A vacuum oven's door needs an outer shell that carries a floating glass pane, 285 mm square, and gives a view at least 180 mm square without showing the seal, which is 224 mm square inside. From the middle of the shell's outer face, two hinges lie on its left side, 182.5 mm out, with 1/4 inch bolts 12.9 mm back at heights of ±127.5 and ±165.6 mm; on the right side, also 182.5 mm out, are the latch's 8 mm pivot, 12.4 mm back at mid-height, and a 5 mm stop pin, 15.2 mm back and 31.9 mm up; a clear shield 256 mm square lies inside round the window, an inner skin 361.2 mm square closes the back, and the cabinet's front is 32.4 mm back. Four springs, 143.6 mm out both ways, push the shell outward with 40 N each; it works in room air, and 600 are made a year.

The shell has to stay straight between two hinges on one side and a single latch on the other while four springs push on its corners. It is a tray of 1.5 mm DC01, laser cut and folded, which needs no press tool at 600 a year.

The 25.4 mm rim does the stiffening. Beside the latch a strip only 74.5 mm wide remains next to the window, with 40 N acting 143.6 mm above and below the pivot. As flat sheet it would bend 40 x 143.6³/(3 x 205,000 x 21) = 9 mm. The rim also gives hinges and latch their side faces, and stops 7 mm short of the cabinet. Its flanges meet corner to corner, so they can be welded into a closed frame.

The window is 216 mm square: it hides the seal by 4 mm on each side and leaves a 20 mm border for the shield. Holes of 7 mm pass the hinge bolts, and holes of 9 and 5.5 mm the latch's pivot and stop pin.

The model, in OpenSCAD:

```openscad
// Door pan.

$fn = 96;
eps = 0.01;

SIDES = [-1, 1];
CLEAR = [[3, 3.4], [4, 4.5], [4.2, 4.8], [5, 5.5], [6, 6.6], [6.35, 7], [8, 9]];
DEPTH = 381;
WIDTH = 365;
DOOR_T = 25.4;
DOOR_SHEET = 1.5;
DOOR_GAP = 7;
DOOR_FACE = DEPTH + DOOR_GAP + DOOR_T;
WINDOW = 216;
WINDOW_R = 19;
HINGE_X = DEPTH + DOOR_GAP / 2;
HINGE_PITCH = 293;
BOLT_D = 6.35;
BOLT_OUT = 16;
BOLT_PITCH = 38.1;
LATCH_X = 401;
LATCH_HUB_D = 22;
LATCH_LIFT = 60;
PIVOT_D = 8;
LATCH_BACK = LATCH_HUB_D / 2;
STOP_PIN_D = 5;
STOP_ALONG = 29;
STOP_OFF = LATCH_BACK + STOP_PIN_D / 2;
STOP_AT = [
    STOP_ALONG * cos(LATCH_LIFT) - STOP_OFF * sin(LATCH_LIFT),
    STOP_ALONG * sin(LATCH_LIFT) + STOP_OFF * cos(LATCH_LIFT)
];

// Clearance holes along x, through the side wall at each point.
module holes(points, d, depth = 5) {
    for (p = points)
        translate(p)
            rotate([0, 90, 0])
                cylinder(d = d, h = depth, center = true);
}

// The face, its two square bends and their legs, in section.
module channel(w, depth, t) {
    outer = 2 * t;
    translate([outer - w / 2, -t])
        square([w - 2 * outer, t]);
    for (s = [0, 1])
        mirror([s, 0]) {
            translate([w / 2 - outer, -outer])
                intersection() {
                    difference() {
                        circle(outer);
                        circle(t);
                    }
                    square(outer);
                }
            translate([w / 2 - t, -depth])
                square([t, depth - outer]);
        }
}

// A square tray with its face on z = 0 and four flanges toward -z that meet corner to corner.
// ears lengthen the legs to close the box corners.
module pan(w, depth, t) {
    length = w - 4 * t;
    ears = t - 0.15;
    for (a = [0, 90])
        rotate(a)
            rotate([90, 0, 0])
                linear_extrude(length, center = true)
                    channel(w, depth, t);
    for (a = [0 : 90 : 270])
        rotate(a)
            translate([w / 2 - t, -length / 2 - ears, -depth])
                cube([t, length + 2 * ears, depth - 2 * t]);
}

difference() {
    pan(WIDTH, DOOR_T, DOOR_SHEET);

    translate([0, 0, -DOOR_SHEET - eps])
        linear_extrude(DOOR_SHEET + 2 * eps)
            offset(r = WINDOW_R)
                square(WINDOW - 2 * WINDOW_R, center = true);

    holes([for (h = SIDES, s = SIDES)
        [-WIDTH / 2, h * HINGE_PITCH / 2 + s * BOLT_PITCH / 2, HINGE_X + BOLT_OUT - DOOR_FACE]],
        lookup(BOLT_D, CLEAR));
    holes([[WIDTH / 2, 0, LATCH_X - DOOR_FACE]], lookup(PIVOT_D, CLEAR));
    holes([[WIDTH / 2, STOP_AT.y, LATCH_X - STOP_AT.x - DOOR_FACE]], lookup(STOP_PIN_D, CLEAR));
}
```
